The rear left corner of a carrier's deck hides its electrics. Design the main cover over it; 25 a year.

Datum: deck top; x rearward from the middle of a cross strip, y inward from the deck's left edge.

- It spans x 7 to 1,145 and y 0 to 418. The outer rear corner is clipped by 215 × 210 mm. Strips clamp its front and inner edges.
- A separate control panel slopes up from x 432 to x 555, where it is 120 mm high. Room of that height is needed behind it. A small closing plate at the rear is cut to suit.
- On top: two 22 mm fittings at x 602 and 775, and a 10 mm antenna at x 690, all at y 103.
- Fuses at x 166, y 160 must be reached through a hatch with two M6 screws.
- Side screws M6 at x 150, 460 and 770, 37 mm down. From x 922 a lifting eye stands proud, up to 39 mm below the deck.
- Rain and mud; no cargo.

No cargo rests here, so 3 mm 5052 sheet is stiff enough, and it folds at a radius of one thickness. At this volume a pressed hood is out. I fold flat facets from one laser-cut blank instead: hump top, side wall, front deck, inner slope, ledge and rear corner.

One blank can't close on itself, so the control panel and the rear closing plate stay separate and are welded in. Edges that meet them are cut back to a narrow seam. So are the blank's own edges where the rear corner meets the side wall and the slope, and where the front deck meets the ledge. These are welded too, and the weld fills the small bend reliefs at the two rear corners of the hump's top, or rain gets in.

The side wall runs down as a skirt, 62 mm deep at the screws. Towards the rear it rises to 22 mm, which clears the lifting eye.

The hatch opening is 290 × 225 mm. Two tongues, 36 mm wide, reach into it from its ends and carry the holes for pressed-in M6 standoffs, so the screws sit inside the seal's line.

The hump's top has two 22.5 mm holes and one of 10.5 mm for the fittings.

CAD program (FreeCAD, mm):

```python
"""Cover. Drawn in the carrier's coordinates, x rearward, y to the right and z up from the ground: the brief's datum lies at x 420, y -700, z 845."""

import math

import FreeCAD as App
import Part
from FreeCAD import Vector


def tan(degrees):
    return math.tan(math.radians(degrees))


SIDES = (-1, 1)
CLEAR = {3: 3.4, 4: 4.5, 5: 5.5, 6: 6.6, 8: 9, 10: 11, 12: 13.5, 16: 16.5}
SEAM = 0.05
DECK_Z, DECK_REAR, DECK_HALF = 845, 1565, 700
REAR_CLIP = (215, 210)
PANEL_T, HEM_Z, SKIRT_Z, SKIRT_SCREW_Z = 3, 823, 783, 808
SKIRT_STEP_REAR = 1276
SKIRT_RAMP = 40
REAR_SCREWS_X = (570, 880, 1190)
STRIPS_X = (-287, 420)
PANEL_GAP, SKIRT_START, SKIRT_POINT, SKIRT_FOOT = 7, 40, 25, 65
BEAM_Y = 275
HUMP_Z, HUMP_FOOT_X, HUMP_TOP_X, HUMP_FOOT_Y, HUMP_TOP_Y, NOSE_SLOPE = 965, 852, (975, 1200), -330, -465, 65
BEACON_X, ANTENNA_X, LAMP_X, FITTINGS_Y = 1022, 1110, 1195, -597
PANEL_HOLE, ANTENNA_HOLE = 22.5, 10.5  # 22 mm panel fittings, IEC 60947-5-1
HATCH_AT = (667, -516)
OPENING_L = 290
OPENING_W = 225
HATCH_SCREW_X = 91
HATCH_SCREW_Y = -37
STANDOFF_D = 8.7
UP = Vector(0, 0, 1)


def edges_of(loop):
    return list(zip(loop, loop[1:] + loop[:1]))


def inset(loop, normal, amounts):
    """Each edge of an anticlockwise outline, moved inward by its own amount: (start, end)."""
    ways = [(b - a).normalize() for a, b in edges_of(loop)]

    def corner(point, own, other):
        moved, across = point + normal.cross(ways[own]) * amounts[own], normal.cross(ways[other])
        skew = ways[own].dot(across)
        if abs(skew) < 1e-6:
            return moved
        return moved + ways[own] * ((amounts[other] - (moved - point).dot(across)) / skew)

    return [(corner(a, k, k - 1), corner(b, k, (k + 1) % len(loop))) for k, (a, b) in enumerate(edges_of(loop))]


def folded(t, outward, *facets, beside=()):
    """Sheet metal from the corners of its outer facets. The first is the base; each other is a flange, bent along
    its first edge. Other edges that meet, or meet a facet beside the piece, are cut back to a welding seam.
    Bends that meet in a corner stop one thickness short of it, as a relief."""
    r = t
    loops = [[Vector(*p) for p in facet] for facet in (*facets, *beside)]

    def name(a, b):
        return tuple(round(v, 3) for v in (a.x, a.y, a.z, b.x, b.y, b.z))

    def normal(loop):
        return sum((a.cross(b) for a, b in edges_of(loop)), Vector()).normalize()

    bends = [loop[:2] for loop in loops[1 : len(facets)]]
    bent = {name(*ends) for a, b in bends for ends in ((a, b), (b, a))}
    owner, trimmed, pieces = {}, {}, []
    for k, loop in enumerate(loops):
        if any(name(*e) in owner for e in edges_of(loop)) or k == 0 and normal(loop).dot(outward) < 0:
            loop.reverse()
        owner.update({name(*e): normal(loop) for e in edges_of(loop)})

    def setback(a, b):
        if name(b, a) not in owner:
            return 0
        n, m = owner[name(a, b)], owner[name(b, a)]
        half, outside = math.tan(n.getAngle(m) / 2), n.cross(m).dot(b - a) > 0
        return (r + t * outside) * half if name(a, b) in bent else t * outside * half + SEAM

    for loop in loops[: len(facets)]:
        rim = inset(loop, normal(loop), [setback(*e) for e in edges_of(loop)])
        trimmed.update({name(*e): ends for e, ends in zip(edges_of(loop), rim)})
        corners = [p for p, q in edges_of([p for ends in rim for p in ends]) if (q - p).Length > 1e-4]
        pieces.append(Part.Face(Part.makePolygon(corners + corners[:1])).extrude(normal(loop) * -t))

    def relief(corner):
        return t * (sum((corner - end).Length < 1e-3 for ends in bends for end in ends) > 1)

    for a, b in bends:
        n, m, way = owner[name(a, b)], owner[name(b, a)], (b - a).normalize()
        (p, q), (u, v) = trimmed[name(a, b)], trimmed[name(b, a)]
        p, q = p + way * max((v - p).dot(way), 0), q + way * min((u - q).dot(way), 0)
        p, q = p + way * relief(a), q - way * relief(b)
        centre = p - n * (r + t) if n.cross(m).dot(way) > 0 else p + n * r
        profile = Part.Face(Part.makePolygon([p, q, q - n * t, p - n * t, p]))
        pieces.append(profile.revolve(centre, n.cross(m).normalize(), math.degrees(n.getAngle(m))))
    return pieces[0].multiFuse(pieces[1:]).removeSplitter()


def rim_of(a, b, z):
    """A plain upright flange from the edge a-b to the height z."""
    return [a, b, (b[0], b[1], z), (a[0], a[1], z)]


def drilled(shape, places, diameter, depth, way=Vector(0, 0, -1)):
    return shape.cut([Part.makeCylinder(diameter / 2, depth, Vector(*place), way) for place in places])


def strip_end(strip, way, s):
    """Where a panel that lies this way from a cross strip ends: two corners of its top, then three of its skirt."""
    x, y = STRIPS_X[strip], s * DECK_HALF
    start = (x + way * SKIRT_START, y, DECK_Z)
    return [(x + way * PANEL_GAP, y - s * (SKIRT_START + 5), DECK_Z), start], [start, (x + way * SKIRT_POINT, y, HEM_Z), (x + way * SKIRT_FOOT, y, SKIRT_Z)]


def skirt_step(corner, x):
    """The lower edge of a skirt, from a corner of the deck to its full depth."""
    return [(*corner[:2], HEM_Z), (x, corner[1], HEM_Z), (x - math.copysign(SKIRT_RAMP, x), corner[1], SKIRT_Z)]


def cover_facets():
    """The outer facets of the orange cover, each from the edge along which it is bent."""
    rise, edge_y, skew = HUMP_Z - DECK_Z, -BEAM_Y - PANEL_GAP, REAR_CLIP[0] / REAR_CLIP[1]
    foot_out, foot_in = (HUMP_FOOT_X, -DECK_HALF, DECK_Z), (HUMP_FOOT_X, HUMP_FOOT_Y, DECK_Z)
    brow_out, brow_in = (HUMP_TOP_X[0], -DECK_HALF, HUMP_Z), (HUMP_TOP_X[0], HUMP_TOP_Y, HUMP_Z)
    ridge_out, ridge_in = (HUMP_TOP_X[1], -DECK_HALF, HUMP_Z), (HUMP_TOP_X[1] + (DECK_HALF + HUMP_TOP_Y) * skew, HUMP_TOP_Y, HUMP_Z)
    side, end = (DECK_REAR - REAR_CLIP[0], -DECK_HALF, DECK_Z), (DECK_REAR, REAR_CLIP[1] - DECK_HALF, DECK_Z)
    heel, edge = (DECK_REAR, HUMP_FOOT_Y, DECK_Z), (DECK_REAR, edge_y, DECK_Z)
    share = (HUMP_FOOT_Y - end[1]) * skew / (side[0] - HUMP_TOP_X[1] - rise / tan(NOSE_SLOPE) + (HUMP_FOOT_Y - HUMP_TOP_Y) * skew)
    nose = (DECK_REAR - share * rise / tan(NOSE_SLOPE), HUMP_FOOT_Y + share * (HUMP_TOP_Y - HUMP_FOOT_Y), DECK_Z + share * rise)
    top, skirt = strip_end(1, 1, -1)
    notch = (HUMP_FOOT_X, edge_y, DECK_Z)
    return {
        "top": [brow_out, ridge_out, ridge_in, brow_in],
        "wall": [brow_out, ridge_out, side, *skirt_step(side, SKIRT_STEP_REAR), *skirt[::-1], foot_out],
        "deck": [top[1], foot_out, foot_in, notch, (top[0][0], edge_y, DECK_Z), top[0]],
        "corner": [ridge_out, ridge_in, nose, end, side],
        "corner hem": rim_of(side, end, HEM_Z),
        "slope": [brow_in, ridge_in, nose, heel, foot_in],
        "ledge": [foot_in, heel, edge, notch],
        "console": [foot_out, brow_out, brow_in, foot_in],
        "nose": [end, heel, nose],
        "nose hem": [end, heel, edge, (*edge[:2], HEM_Z), (*end[:2], HEM_Z)],
    }


def cover_part(outward, *names):
    facets = cover_facets()
    own = {p for name in names for p in facets[name]}
    beside = sorted((facet for name, facet in facets.items() if name not in names), key=lambda facet: -len(set(facet) & own))
    return folded(PANEL_T, outward, *[facets[name] for name in names], beside=beside)


HATCH_SCREWS = [(HATCH_AT[0] + i * HATCH_SCREW_X, HATCH_AT[1] + HATCH_SCREW_Y) for i in SIDES]


def hatch_opening():
    x, y = HATCH_AT
    z, height = DECK_Z - PANEL_T - 1, PANEL_T + 2
    opening = Part.makeBox(OPENING_L, OPENING_W, height, Vector(x - OPENING_L / 2, y - OPENING_W / 2, z))
    opening = opening.makeFillet(12, [e for e in opening.Edges if e.BoundBox.ZLength > height / 2])
    # ears for the hatch's screws
    for i, (ear_x, ear_y) in zip(SIDES, HATCH_SCREWS):
        a, b = Vector(ear_x + i * 100, ear_y + 18, z), Vector(ear_x, ear_y + 18, z)
        c, d = Vector(ear_x, ear_y - 18, z), Vector(ear_x + i * 100, ear_y - 18, z)
        ear = Part.Wire([
            Part.LineSegment(a, b).toShape(),
            Part.Arc(b, Vector(ear_x - i * 18, ear_y, z), c).toShape(),
            Part.LineSegment(c, d).toShape(),
            Part.LineSegment(d, a).toShape(),
        ])
        opening = opening.cut(Part.Face(ear).extrude(Vector(0, 0, height)))
    return opening


def make_cover():
    cover = cover_part(UP, "top", "wall", "deck", "corner", "corner hem", "slope", "ledge")
    cover = cover.cut(hatch_opening())
    cover = drilled(cover, [(*spot, DECK_Z) for spot in HATCH_SCREWS], STANDOFF_D, PANEL_T + 1)
    cover = drilled(cover, [(x, FITTINGS_Y, HUMP_Z) for x in (BEACON_X, LAMP_X)], PANEL_HOLE, PANEL_T + 1)
    cover = drilled(cover, [(ANTENNA_X, FITTINGS_Y, HUMP_Z)], ANTENNA_HOLE, PANEL_T + 1)
    cover = drilled(cover, [(x, -DECK_HALF, SKIRT_SCREW_Z) for x in REAR_SCREWS_X], CLEAR[6], PANEL_T + 1, Vector(0, 1, 0))
    return cover


result = make_cover()
Part.show(result)
```
